This piece ties a robot's carriage to its drive belt. The belt is an endless HTD 5M, 15 mm wide, with its teeth facing down on the upper run. The carriage is a flat upright plate. The belt's near edge runs 8 mm behind the plate's rear face, and a fixed beam stands 27.5 mm behind that face.

The drive pulls with 60 N at most, either way. A separate strap will press the belt down from above; leave it a footing between the belt and the plate.

At each end of travel, a wheel's axis comes to 37.5 mm from the jaw's middle, and the wheel's flanges have a radius of 18 mm. The arm can overrun its travel by 4.4 mm before its buffers stop it. The belt must come off without cutting it. 40 a year.

Friction alone would let the belt creep, so the jaw takes the teeth in grooves. Six grooves at 5 mm pitch share 60 N, 10 N a tooth. Each is 3.3 mm wide and 2 mm deep, about the height of a tooth.

Six pitches make the block 30 mm long. With the overrun it reaches 15 + 4.4 = 19.4 mm toward a wheel whose flange begins at 37.5 - 18 = 19.5 mm level with its axis, and slightly farther off at the jaw's height. A seventh tooth would hit it.

The block is milled from 6061 aluminium. It stands out 23.5 mm from the plate, past the belt's far edge at 23 mm and 4 mm short of the beam. A rebate 7.5 mm wide beside the ribs is the strap's footing, with two M3 threads. Two M4 threads 10 mm apart take the plate's screws. The belt's pull acts 15.5 mm out, so each sees 60 x 15.5 / 10 = 93 N, little for an M4.

CAD program (OpenSCAD, mm):

```openscad
// X belt jaw.

$fn = 96;
eps = 0.01;

// HTD 5 belt
belt_pitch = 5;
belt_wide = 15;
belt_depth = 1.9;
belt_groove = 3.3;
belt_screw = 4;
screw_pitch = 0.7;  // thread pitch

// X jaw
jaw_length = 30;
jaw_height = 11;
jaw_foot = 7.5;
seat_screws = 5;
clamp_screws = 11;

groove_depth = belt_depth + 0.1;
jaw_screw_z = -(jaw_height + groove_depth) / 2;
jaw_reach = jaw_foot + belt_wide + 1;
groove_count = round(jaw_length / belt_pitch);
floor_z = -groove_depth;

// Hole down from z = 0.
module hole(d, depth) {
    translate([0, 0, -depth])
        cylinder(d = d, h = depth + eps);
}

module blind_thread(m, pitch, depth) {
    hole(m, depth);
    hole(m - pitch, depth + 3 * pitch);
}

module jaw_grooves() {
    for (k = [0 : groove_count - 1])
        translate([(k - (groove_count - 1) / 2) * belt_pitch - belt_groove / 2, -eps, floor_z])
            cube([belt_groove, jaw_reach + 2 * eps, groove_depth + eps]);
}

difference() {
    translate([-jaw_length / 2, 0, -jaw_height])
        cube([jaw_length, jaw_reach, jaw_height]);

    translate([-jaw_length / 2 - eps, -eps, floor_z])
        cube([jaw_length + 2 * eps, jaw_foot + eps, groove_depth + eps]);

    jaw_grooves();

    for (x = [-clamp_screws, clamp_screws])
        translate([x, jaw_foot / 2, floor_z])
            hole(3, jaw_height);

    for (x = [-seat_screws, seat_screws])
        translate([x, 0, jaw_screw_z])
            rotate([90, 0, 0])
                blind_thread(belt_screw, screw_pitch, 2 * belt_screw + 1);
}
```
